This shaft links the two stages of a gearbox: a helical wheel drives it, and its own six teeth drive a ring gear at right angles. Positions run along its axis from the gearbox's motor flange.

- Helical wheel: 14 mm bore, from 13 to 23.5, fitted last, with a 5 x 5 x 10 key. Wheel and bearings are to be clamped by an M6 end screw with a washer.
- Two 30202 taper bearings, 15 mm bore: cones from 23.5 to 34.5 and from 42.5 to 53.5, with spacers between them. They go on from the wheel's end.
- Ring gear: it meshes from 72.4 to 82.4 with a parallel pinion of normal module 1.5, 45 degrees left-handed, 25 degree pressure angle, profile shift 0.4.

Torque is 7.1 Nm, reversing, at about 160 rpm. The teeth see 1.1 kN tangentially, 0.7 kN radially and 1.1 kN of thrust. It runs in oil. Quantity: 20,000 a year.

Six teeth leave a root only 10.2 mm across, so the pinion has to be cut in one with its shaft; there is no room for a bore. I turn it from 20 mm bar in 16MnCr5 and hob the teeth, 13 mm long for the 10 mm over which they mesh.

The weak section is the 10.1 mm neck beside the teeth. Its side force of 1.3 kN at 12.4 mm, plus the couple from the thrust, makes at most 24 Nm, or 235 MPa in bending. The neck is therefore case hardened with the teeth. Behind it the shaft widens in a cone to an 18 mm collar, which leaves a 32 mm hob room to run out and gives the inner cone its stop.

The wheel seat is 13.98 mm, a sliding fit. It ends 0.5 mm inside the wheel's hub, so the screw clamps the wheel and not the shaft. The keyway is open at the end, because the key goes in after the wheel.

The part in FreeCAD (millimetres):

```python
"""Bevel pinion shaft."""

import FreeCAD as App
import Part
from FreeCAD import Vector
from math import acos, atan, cos, degrees, pi, radians, sin, tan

K6 = 0.01
BEVEL = (1.5, 6, -45, 0.4, 25)
BACKLASH = 0.04
BEVEL_X = 72
BEVEL_WIDTH = 13
WHEEL_X = 16.5
WHEEL_HUB = 3.5
WHEEL_BORE = 14
CUP_X = (35.25, 41.75)
COLLAR_X = CUP_X[1] + 11.75


def polar(radius, angle):
    return Vector(radius * cos(radians(angle)), radius * sin(radians(angle)), 0)


def turned(points):
    """A section of (radius, z) points, revolved about z."""
    corners = [Vector(r, 0, z) for r, z in points]
    section = Part.Face(Part.makePolygon(corners + corners[:1]))
    return section.revolve(Vector(0, 0, 0), Vector(0, 0, 1), 360)


def drilled(z, d, depth, core):
    """A tapped hole going up from z; the drill runs 3 further."""
    r, floor = core / 2, depth + 3
    return turned([(0, z), (d / 2, z), (d / 2, z + depth), (r, z + depth), (r, z + floor), (0, z + floor + 0.6 * r)])


def keyway(d, z, width, length, depth):
    """DIN 6885 keyway on the +x side of a shaft."""
    x, r = d / 2 - depth, width / 2
    low, high = z - length / 2 + r, z + length / 2 - r
    slot = Part.Wire([
        Part.LineSegment(Vector(x, r, low), Vector(x, r, high)).toShape(),
        Part.Arc(Vector(x, r, high), Vector(x, 0, high + r), Vector(x, -r, high)).toShape(),
        Part.LineSegment(Vector(x, -r, high), Vector(x, -r, low)).toShape(),
        Part.Arc(Vector(x, -r, low), Vector(x, 0, low - r), Vector(x, r, low)).toShape(),
    ])
    return Part.Face(slot).extrude(Vector(depth + 1, 0, 0))


def radii(gear):
    """Root, pitch and tip radius."""
    module, teeth, helix, shift, _ = gear
    pitch = module * teeth / 2 / cos(radians(helix))
    return pitch + module * (shift - 1.25), pitch, pitch + module * (shift + 1)


def half_tooth(gear, radius):
    """Half the angle that an involute tooth spans at a radius."""
    module, teeth, helix, shift, pressure = gear
    pitch, angle = radii(gear)[1], atan(tan(radians(pressure)) / cos(radians(helix)))
    here = acos(min(1, pitch * cos(angle) / radius))
    return degrees((pi / 2 + 2 * shift * tan(radians(pressure))) / teeth - BACKLASH / 2 / pitch + tan(angle) - angle - tan(here) + here)


def twist(gear):
    """Degrees that the teeth turn in a millimetre."""
    return degrees(tan(radians(gear[2])) / radii(gear)[1])


def toothed(gear, start, width):
    root, _, tip = radii(gear)
    steps = [root + (tip - root) * k / 6 for k in range(7)]
    flanks = [[polar(r, 360 * k / gear[1] + side * half_tooth(gear, r)) for r in steps[::-side]] for k in range(gear[1]) for side in (-1, 1)]
    edges = []
    for a, b in zip(flanks, flanks[1:] + flanks[:1]):
        flank = Part.BSplineCurve()
        flank.interpolate(a)
        edges += [flank.toShape(), Part.makeLine(a[-1], b[0])]

    # a straight sweep, turned by a helix
    spine = Part.Wire(Part.makeLine(Vector(0, 0, 0), Vector(0, 0, width)))
    helix = Part.Wire(Part.makeHelix(360 / abs(twist(gear)), width, 1, 0, twist(gear) < 0))
    sweep = Part.BRepOffsetAPI.MakePipeShell(spine)
    sweep.setAuxiliarySpine(helix, True, False)
    sweep.add(Part.Wire(edges))
    sweep.build()
    sweep.makeSolid()
    return sweep.shape().translated(Vector(0, 0, start))


MID_END, WHEEL_SEAT = WHEEL_X - WHEEL_HUB + 0.5, WHEEL_BORE / 2 - 0.01  # the wheel slides on, and a screw clamps it with both cones
PINION_SHAFT = [(6.5, MID_END), (WHEEL_SEAT, MID_END + 0.5), (WHEEL_SEAT, 24), (7.5 + K6 / 2, 25), (7.5 + K6 / 2, COLLAR_X), (9, COLLAR_X),
                (9, COLLAR_X + 1.5), (5.05, 65), (5.05, BEVEL_X)]  # a 32 hob runs out in the cone
WHEEL_KEYWAY = (WHEEL_BORE, MID_END + 2, 5, 16, 3)


def shaft(outline):
    return turned([(0, outline[0][1]), *outline, (0, outline[-1][1])])


part = shaft(PINION_SHAFT)
part = part.fuse(toothed(BEVEL, BEVEL_X, BEVEL_WIDTH)).removeSplitter()  # the hypoid pinion is hobbed parallel and the ring gear generated from it
part = part.cut(keyway(*WHEEL_KEYWAY)).cut(drilled(MID_END, 6, 15, 5))

result = part
Part.show(result)
```
